A short rod takes the hip's motion from the thigh and passes it to the knee linkage. This piece gives the rod its pivot on the thigh. Datum: the hip axis, with the leg hanging.

- Pivot: 76 mm ahead and 12 mm below; it takes a flanged bush with a 16 mm seat, 6 mm long.
- The bush's flange bears on a face 7.5 mm inboard of the thigh's middle.
- The rod is 10 mm thick and runs on the flange's side, its middle in line with the thigh's middle.
- Mounting: hub of 70 mm diameter on the axis; thigh tube 35 mm wide, front face 15 mm ahead.
- In the same plane moves a link end of 9 mm radius. Seen from the thigh, its centre is 85 ahead and 36 below with the leg fully back, 66 ahead and 36 below with the leg hanging, and 46 ahead and 57 below with the leg fully forward.
- Rod force: up to 4.5 kN, both ways.
- 400 a year.

The rod pushes and pulls well ahead of the thigh, so the piece is a bracket set edgewise to the force: one 8 mm plate of S355, cut by laser and welded to both hub and tube.

The passing link shapes its lower edge. Two hollows of 14 mm radius lie round the two places where the link's 9 mm end comes closest. Between eye and thigh the plate is still about 31 mm deep where it is bent hardest. There, 19 mm from the pivot, 4.5 kN give roughly 4,500 × 19 / 1,280 = 67 MPa.

The rod runs beside the plate, 11.5 mm from middle to middle, so it also twists it. That is worst beside the eye, where the plate is 27 mm deep: at the most 4,500 × 11.5 / 480 = 108 MPa of shear, and 31 MPa more from the force itself. Together they strain the steel like a pull of about 240 MPa; S355 yields at 355.

Below the hollows the plate runs down the tube to 80 mm under the hip axis and ends in a low toe, which spreads the load along the weld. The eye has a 12 mm radius round its 16 mm seat. That seat is drilled and reamed after welding, located from the hub's bore, as the linkage depends on its distance from the hip axis.

CAD program (CadQuery, mm):

```python
"""Thigh lug. About the hip axis; it stands on the thigh's front face and the hub, and drives the short rod to the knee linkage."""

import math
import cadquery as cq

LEAD_IN = 0.5
HUB_D = 70
THIGH_TUBE_H = 30
GUSSET_DROP = 80
GUSSET_TOE = 3
KNEE_BUSH_D = 16
ROD_END = (-76, -12)
THIGH_LUG_T = 8
EYE_R = 12
THIGH_LUG_HOLLOWS = [(-64, -38, -14), (-47, -57, -14)]


def lobes(circles):
    """An outline that runs anticlockwise from one circle (u, v, radius) to the next; a negative radius is a hollow."""
    sides = []
    for (au, av, r), (bu, bv, s) in zip(circles, circles[1:] + circles[:1]):
        du, dv = bu - au, bv - av
        outward = math.atan2(dv, du) - math.acos((r - s) / math.hypot(du, dv))
        u, v = math.cos(outward), math.sin(outward)
        sides.append(((au + u * r, av + v * r), (bu + u * s, bv + v * s)))
    outline = cq.Workplane("XY").moveTo(*sides[0][0])
    for (_, end), (onward, _) in zip(sides, sides[1:] + sides[:1]):
        outline = outline.lineTo(*end).tangentArcPoint(onward, relative=False)
    return outline.close()


face = -THIGH_TUBE_H / 2
thigh = (
    cq.Workplane("XY")
    .box(HUB_D - face, HUB_D + GUSSET_DROP, THIGH_LUG_T, centered=False)
    .translate((face, -HUB_D - GUSSET_DROP, 0))
)
hub = cq.Workplane("XY").circle(HUB_D / 2).extrude(THIGH_LUG_T)

lug = (
    lobes([(*ROD_END, EYE_R), *THIGH_LUG_HOLLOWS, (face, GUSSET_TOE - GUSSET_DROP, GUSSET_TOE), (face, 0, -face)])
    .extrude(THIGH_LUG_T)
    .cut(thigh)
    .cut(hub)
)

# the reamed hole has a lead-in
result = (
    lug.faces(">Z")
    .workplane(origin=(*ROD_END, THIGH_LUG_T))
    .cskHole(KNEE_BUSH_D, KNEE_BUSH_D + 2 * LEAD_IN, 90)
)
```
